We need a housing for the plain bush at each end of a rocking shaft. Dimensions count from the shaft's axis and from the upright centre line of the fixing points.

- Bush: plastic, 23 outside, pressed in over a length of 20. Its flange, 30 across and 1.5 thick, lies on the side toward the shaft's middle.
- Shaft: a shoulder stands 21 inboard of the centre line. It should have 0.5 of play to the flange.
- Support: two moulded posts behind the shaft, with flat faces 19 from the axis. Each has an M8 thread, 27 above and 27 below the axis, reached from the front.
- Above, a beam swings past: stay under 40 over the axis.
- Load: up to 740 N rearward from springs, a magnet's brief pull forward, about 250 N up or down. The shaft turns 5°, 200,000 times.
- One design should serve both ends; 800 a year.

The springs push the block against its posts, so the two screws have only the magnet's brief pull and the upright load to hold. A plain rectangular block is enough.

It is milled from 6061-T6 plate and anodised. The bore is cut in the same set-up as the block's outline, which keeps the shaft parallel to the posts' faces. At 800 a year this needs no casting tool.

The block is 38 wide, centred on the screws. Its inner face is then 19 inboard, and 21 − 19 − 1.5 leaves the 0.5 of play. Because it is alike on both sides, it also fits the other end, with the bush pressed in from the other side.

The 23 mm bore runs right through. Behind it 7.5 of metal remains, and 11 between it and each 9 mm screw hole. Over the bush's 20 mm the bore carries 740 / (23 × 20) = 1.6 MPa.

At 72 high, the block reaches 36 over the axis and stays below the beam.

The part in OpenSCAD (millimetres):

```openscad
// Bearing block.

$fn = 96;

CLEAR_8 = 9;  // clearance hole, ISO 273 medium
BLOCK_W = 38;
BLOCK_Y = [-21, 19];
BLOCK_H = 72;
BLOCK_BOLT_Z = 27;
BUSH_D = 23;
SIDES = [-1, 1];
CORNER_R = 1;
eps = 0.01;

// A rectangle from u[0] to u[1] and v[0] to v[1], with rounded corners.
module rectangle(u, v, radius) {
    translate([u[0] + radius, v[0] + radius])
        offset(r = radius)
            square([u[1] - u[0] - 2 * radius, v[1] - v[0] - 2 * radius]);
}

// Extrudes a sketch in y, z from x[0] to x[1].
module along_x(x) {
    translate([x[0], 0, 0])
        rotate([90, 0, 90])
            linear_extrude(height = x[1] - x[0])
                children();
}

difference() {
    along_x([-BLOCK_W / 2, BLOCK_W / 2])
        rectangle(BLOCK_Y, [-BLOCK_H / 2, BLOCK_H / 2], CORNER_R);

    along_x([-BLOCK_W / 2 - eps, BLOCK_W / 2 + eps])
        circle(d = BUSH_D);

    for (s = SIDES)
        translate([0, BLOCK_Y[0] - eps, s * BLOCK_BOLT_Z])
            rotate([-90, 0, 0])
                cylinder(d = CLEAR_8, h = BLOCK_Y[1] - BLOCK_Y[0] + 2 * eps);
}
```
